This is the moving piece of a pinch valve, 1,650 a year. It squeezes a tube shut, and a finger on the valve's front must be able to push it open.

Heights run forward from the rear end of the valve head's 16 mm bore; the head's front face is at 38. The tube, 4.1 mm outside with 0.55 walls, crosses the bore at 23 and is laid in from one side. A fixed 2.5 mm pin crosses at right angles to the tube, its rear side at 25.1. The tube is pinched against it, to a gap of 0.8, by a 17 N spring pushing forward. Opening moves the piece 3 mm rearward.

An armature stem, 6 mm in diameter and 8 long, enters from the rear; a 2.5 by 14 pin crosses it at 5. A 16 × 10 × 2.5 lip seal must keep saline from the rear. Finger force reaches 23 N.

One piece can do the pinching and be the button, so nothing has to be joined in the wet part. I turn it from acetal rod, which slides well in the bore, and mill the throat afterwards.

It is 15.9 mm in diameter and 38 mm long, so its end lies flush in the head's face when shut. The throat opens toward the side where the tube is laid in. Its floor rises at 45° to a ridge 2 mm wide, which stops 0.8 mm short of the fixed pin: less than the tube's two walls of 1.1 mm, so the line seals.

The pin also passes a 2.7 mm slot in the wall behind the throat. That keeps the block from turning, and the slot is 6.3 mm long to allow the 3 mm stroke. A groove 3 mm wide holds the lip seal behind the throat, and the stem's socket is 8.5 mm deep.

CAD program (CadQuery, mm):

```python
"""Pressure block. z points forward, and z = 0 lies 12 mm in front of the bore's rear end, so a height in the brief is z + 12."""

import cadquery as cq

LEAD_IN = 0.5
HEAD_H = 26
TUBE_D = 4.2
TUBE_Z = 11
PLUNGER_D, PLUNGER_PLAY = 16, 0.1  # the pressure block ends as a button in the head's face: a finger opens the valve with 23 N, power or none
ANVIL_PIN = (2.5, 20)
PANEL, HEAD_FLANGE_T, HEAD_SPIGOT, LIFT, PINCH = 5, 1, 6, 3, 0.8
STEM_D = 6
STEM_L = 8
RIDGE_W, JAW_BACK, ANVIL_PLAY, ANVIL_END_PLAY, WIPER_Z, WIPER_GROOVE = 2, -3.3, 0.2, 0.4, 1, (10, 3)
CROSS_PIN, CROSS_PIN_Z = (2.5, 14), -7
POT_TOP = -PANEL - HEAD_FLANGE_T
HEAD_BACK, ANVIL_Z = POT_TOP - HEAD_SPIGOT, TUBE_Z + TUBE_D / 2
ANVIL_WAY = (ANVIL_Z - ANVIL_END_PLAY, ANVIL_Z + ANVIL_PIN[0] + LIFT + ANVIL_END_PLAY)


def block_throat():
    """The gap between the block's ridge and its button, open toward the head's slit."""
    ridge, half = ANVIL_Z - PINCH, PLUNGER_D / 2
    return (
        cq.Workplane("YZ")
        .workplane(offset=JAW_BACK)
        .polyline([
            (-half, ridge - half + RIDGE_W / 2), (-RIDGE_W / 2, ridge), (RIDGE_W / 2, ridge),
            (half, ridge - half + RIDGE_W / 2), (half, ANVIL_WAY[1]), (-half, ANVIL_WAY[1]),
        ])
        .close()
    )


def make_pressure_block():
    d, (groove, width) = PLUNGER_D - PLUNGER_PLAY, WIPER_GROOVE
    block = (
        cq.Workplane("XY", origin=(0, 0, HEAD_BACK))
        .circle(d / 2)
        .extrude(HEAD_H - HEAD_BACK)
        .faces("<Z").edges().chamfer(LEAD_IN)
        .faces(">Z").edges().chamfer(0.3)
    )
    wiper_groove = (
        cq.Workplane("XY", origin=(0, 0, WIPER_Z - width / 2))
        .circle(d)
        .circle(groove / 2)
        .extrude(width)
    )
    anvil_slot = (
        cq.Workplane("YZ")
        .center(0, sum(ANVIL_WAY) / 2)
        .slot2D(ANVIL_WAY[1] - ANVIL_WAY[0], ANVIL_PIN[0] + ANVIL_PLAY, 90)
        .extrude(-d)
    )
    stem_socket = (
        cq.Workplane("XY", origin=(0, 0, HEAD_BACK))
        .circle((STEM_D + 0.05) / 2)
        .extrude(STEM_L + LEAD_IN)
    )
    cross_hole = (
        cq.Workplane("YZ")
        .center(0, CROSS_PIN_Z)
        .circle((CROSS_PIN[0] + 0.05) / 2)
        .extrude(PLUNGER_D / 2, both=True)
    )
    return (
        block.cut(wiper_groove)
        .cut(block_throat().extrude(d))
        .cut(anvil_slot)
        .cut(stem_socket)
        .cut(cross_hole)
    )


result = make_pressure_block()
```
